We need the piece that joins a hollow nylon prosthetic hand to its forearm. An aluminium sleeve, 16 h9, slides 27.5 mm into it. The hand is turned to suit, then locked by two M5 x 10 cone-point set screws (ISO 4027), tightened to 1.5 N·m into dimples in the sleeve.

Take the sleeve's axis and the mouth of your part as datum. The screws come in square to the axis from the palm side, 5.5 and 18.5 mm from the mouth, through 6 mm holes in the hand. The hand's socket will be shaped to your part and can have a shoulder. There is room for 12 mm from the axis to the back and sides, 17 mm toward the palm, and 35 mm in length.

Worst loads are 17 N·m of bending and 5 N·m of twist. The hand gets washed, and no water may pass through the part into its core. We make 30 a year.

Each screw presses with about 1.5 N·m / (0.3 × 5 mm) = 1 kN, for years. Nylon threads would creep under that, so this is a metal part: 6061-T6, milled from bar and anodised against water.

The bore is 16 H7 and 30.5 mm deep, which leaves 3 mm beyond the sleeve. A 1.5 mm floor keeps water out of the core.

A 19 mm round leaves only 1.5 mm of wall, too little for an M5 thread. On the palm side it is therefore drawn out to a keel that ends 15.5 mm from the axis. This gives about 7 mm of thread, with 2.5 mm of metal beside each hole at 11 mm from the axis. The keel also turns the threads into line with the hand's holes and takes the twist.

It stops after 24 mm, where the part steps down to an 18 mm tail. That step is the shoulder that sets the depth. Over its 32 mm length, 17 N·m presses on the nylon with 6 × 17,000 / (19 × 32²) = 5.2 MPa.

The model, in build123d:

```python
"""Wrist bush."""

import math
from build123d import *

SLEEVE_D = 16
BUSH_D, TAIL_D, BUSH_LENGTH, BUSH_FLOOR = 19, 18, 32, 1.5
KEEL_DROP, KEEL_RADIUS, KEEL_LENGTH = 11, 4.5, 24
BUSH_CHAMFER = 0.4
LOCK_PLACES = (5.5, 18.5)  # from the mouth of the bush
LOCK_D = 5
FROM_BASE = (Align.CENTER, Align.CENTER, Align.MIN)
LOCK_PLANES = [Plane((x, 0, 0), x_dir=(1, 0, 0), z_dir=(0, 0, -1)) for x in LOCK_PLACES]  # on the bush


def keel_tangent():
    """The angle under the level at which the keel's flanks leave the round of the bush."""
    return math.degrees(math.asin((BUSH_D / 2 - KEEL_RADIUS) / KEEL_DROP))


def bush_outside(gap, keel_length, length):
    """A round, drawn out toward the palm to a keel that ends at a shoulder; with gap, what lies round it."""
    tangent = keel_tangent()
    with BuildPart() as outside:
        with BuildSketch(Plane.YZ):
            with BuildLine():
                back = CenterArc((0, 0), BUSH_D / 2 + gap, -tangent, 180 + 2 * tangent)
                keel = CenterArc((0, -KEEL_DROP), KEEL_RADIUS + gap, 180 + tangent, 180 - 2 * tangent)
                Line(back @ 1, keel @ 0)
                Line(keel @ 1, back @ 0)
            make_face()
        extrude(amount=keel_length)
        with BuildSketch(Plane.YZ.offset(keel_length)):
            Circle(TAIL_D / 2 + gap)
        extrude(amount=length - keel_length)
    return outside.part


with BuildPart() as bush:
    add(bush_outside(0, KEEL_LENGTH, BUSH_LENGTH))
    with Locations(Plane.YZ):
        Cylinder(SLEEVE_D / 2, BUSH_LENGTH - BUSH_FLOOR, align=FROM_BASE, mode=Mode.SUBTRACT)
    ends = bush.faces().filter_by(Plane.YZ).sort_by(Axis.X)
    chamfer([*ends[0].inner_wires()[0].edges(), *ends[-1].edges()], BUSH_CHAMFER)
    with Locations(LOCK_PLANES):
        Cylinder(LOCK_D / 2, KEEL_DROP + KEEL_RADIUS, align=FROM_BASE, mode=Mode.SUBTRACT)

result = bush.part
```
